Design the cap that closes the lower end of a 25 mm air cylinder. It is also the piston's bottom stop, and it anchors a fixed cam bar on the axis. Heights are from the cylinder's base face.

- The cylinder has an M27 x 1 thread up to 7, then a cone seat, 30 degrees from the axis, narrowing from 26 at a height of 9 to the bore.
- Nothing may stand below the base face.
- The piston, 24.6 across, stops at 17. Air enters from the bore wall between 13.6 and 19.4 and must get under it.
- A 22 x 1.5 O-ring seals below that inlet.
- The cam bar's tail, 6.94 across, has its foot at 6. A 3 x 20 spring pin crosses it at 14.6.
- Loads: 337 N of air, and 2.2 N m of twist from the bar if the clamp is blocked in mid-turn, more near the turn's ends.
- An M4 flat-point screw locks the cap from the side at 7.
- Tool: pin spanner, 3 mm pins, 17 apart.

Free-cutting steel suits a piece that is nearly all turning, and zinc plating protects it. Every face that locates is turned in one chucking, so the cam bar's seat is true to spigot and cone.

The thread ends at 5.3. Above it a plain neck of 25.6 gives the lock screw a place to press without harming the thread. The neck ends in the cone that seats the cap. The O-ring groove follows at 10.3 to 12.3, below the air inlet.

From 13 to 17 the cap narrows to a 20 mm boss. Air gets round it and under the piston's rim. The pin crosses this boss, above the O-ring, and the bar's 7 H7 seat is blind, so neither hole can leak to the outside.

The foot lies 0.3 inside the base face, with two blind 3 mm holes for the spanner.

CAD program (build123d, mm):

```python
"""End cap."""

import math
from build123d import *

BORE = 25  # H8 when coated
EDGE = 0.3  # broken edges and small lead-ins
CAP_THREAD = 27  # M27 x 1
FINE_PITCH = 1
CAP_CORE_D = CAP_THREAD - FINE_PITCH
SEAT_Z = 9  # the cone that leads the seals in and seats the cap starts here
LEAD_ANGLE = 30
CORD_GROOVE_W = 2
CORD_GROOVE_DEPTH = 1.2
BORE_RING_GROOVE_D = BORE - 2 * CORD_GROOVE_DEPTH
CAP_FOOT_Z = 0.3  # it stays inside the base face
CAP_THREAD_Z = 5.3
CAP_NECK_D = 25.6
CAP_SPIGOT_D = 24.9
CAP_GROOVE_Z = 10.3
CAP_SPIGOT_Z = 13
CAP_BOSS_D = 20
CAP_TOP_Z = 17  # the bottom stop
SPANNER_D = 3  # one pin spanner fits cap and piston
SPANNER_PITCH = 17
SPANNER_HOLES = [(0, SPANNER_PITCH / 2), (0, -SPANNER_PITCH / 2)]
SPANNER_DEPTH = 4
CAM_SEAT_D = 7  # H7
CAM_SEAT_DEPTH = 11.5
CAM_SEAT_CORE_D = 6.8
CAM_SEAT_CORE_DEPTH = 12.5
PIN_D = 3  # spring pin, ISO 8752
PIN_Z = 14.6
DRILL_POINT = 118


def point(d):
    """Height of a twist drill's point."""
    return d / 2 / math.tan(math.radians(DRILL_POINT / 2))


def lead(step, angle=LEAD_ANGLE):
    """Length of a lead-in cone over a radial step."""
    return step / math.tan(math.radians(angle))


def seat_z(d):
    """Height at which the cap's cone seat has the diameter d."""
    return SEAT_Z + lead((CAP_CORE_D - d) / 2)


def half_section(*corners):
    """Half the section of a round piece or hole, from (diameter, z) corners."""
    with BuildSketch(Plane.XZ, mode=Mode.PRIVATE) as half:
        with BuildLine():
            Polyline(*[(d / 2, z) for d, z in corners], close=True)
        make_face()
    return half.sketch


def drilled(*corners):
    """The room of a drilled hole along +z from its mouth: (diameter, depth) corners, ending in the drill's point."""
    d, depth = corners[-1]
    with BuildPart(mode=Mode.PRIVATE) as hole:
        revolve(half_section((0, corners[0][1]), *corners, (0, depth + point(d))), Axis.Z)
    return hole.part


def sunk(d, sink_d):
    """The corners of a 90 degree countersink at a hole's mouth."""
    return (sink_d, 0), (d, (sink_d - d) / 2)


flank = (CAP_THREAD - CAP_NECK_D) / 2
seat = drilled(*sunk(CAM_SEAT_D, CAM_SEAT_D + EDGE), (CAM_SEAT_D, CAM_SEAT_DEPTH), (CAM_SEAT_CORE_D, CAM_SEAT_DEPTH), (CAM_SEAT_CORE_D, CAM_SEAT_CORE_DEPTH))
with BuildPart() as cap:
    revolve(half_section(
        (0, CAP_FOOT_Z), (CAP_NECK_D, CAP_FOOT_Z), (CAP_THREAD, CAP_FOOT_Z + flank), (CAP_THREAD, CAP_THREAD_Z - flank), (CAP_NECK_D, CAP_THREAD_Z),
        (CAP_NECK_D, seat_z(CAP_NECK_D)), (CAP_SPIGOT_D, seat_z(CAP_SPIGOT_D)),
        (CAP_SPIGOT_D, CAP_GROOVE_Z), (BORE_RING_GROOVE_D, CAP_GROOVE_Z), (BORE_RING_GROOVE_D, CAP_GROOVE_Z + CORD_GROOVE_W), (CAP_SPIGOT_D, CAP_GROOVE_Z + CORD_GROOVE_W),
        (CAP_SPIGOT_D, CAP_SPIGOT_Z - EDGE), (CAP_SPIGOT_D - 2 * EDGE, CAP_SPIGOT_Z), (CAP_BOSS_D, CAP_SPIGOT_Z),
        (CAP_BOSS_D, CAP_TOP_Z - EDGE), (CAP_BOSS_D - 2 * EDGE, CAP_TOP_Z), (0, CAP_TOP_Z)), Axis.Z)
    # Blind seat for the cam bar, and the pin hole across it
    with Locations(Location((0, 0, CAP_TOP_Z), (180, 0, 0))):
        add(seat, mode=Mode.SUBTRACT)
    with Locations((0, 0, PIN_Z)):
        Cylinder(PIN_D / 2, CAP_THREAD, rotation=(0, 90, 0), mode=Mode.SUBTRACT)
    # Holes for a pin spanner
    with Locations(*[(x, y, CAP_FOOT_Z) for x, y in SPANNER_HOLES]):
        add(drilled((SPANNER_D, 0), (SPANNER_D, SPANNER_DEPTH)), mode=Mode.SUBTRACT)

result = cap.part
```
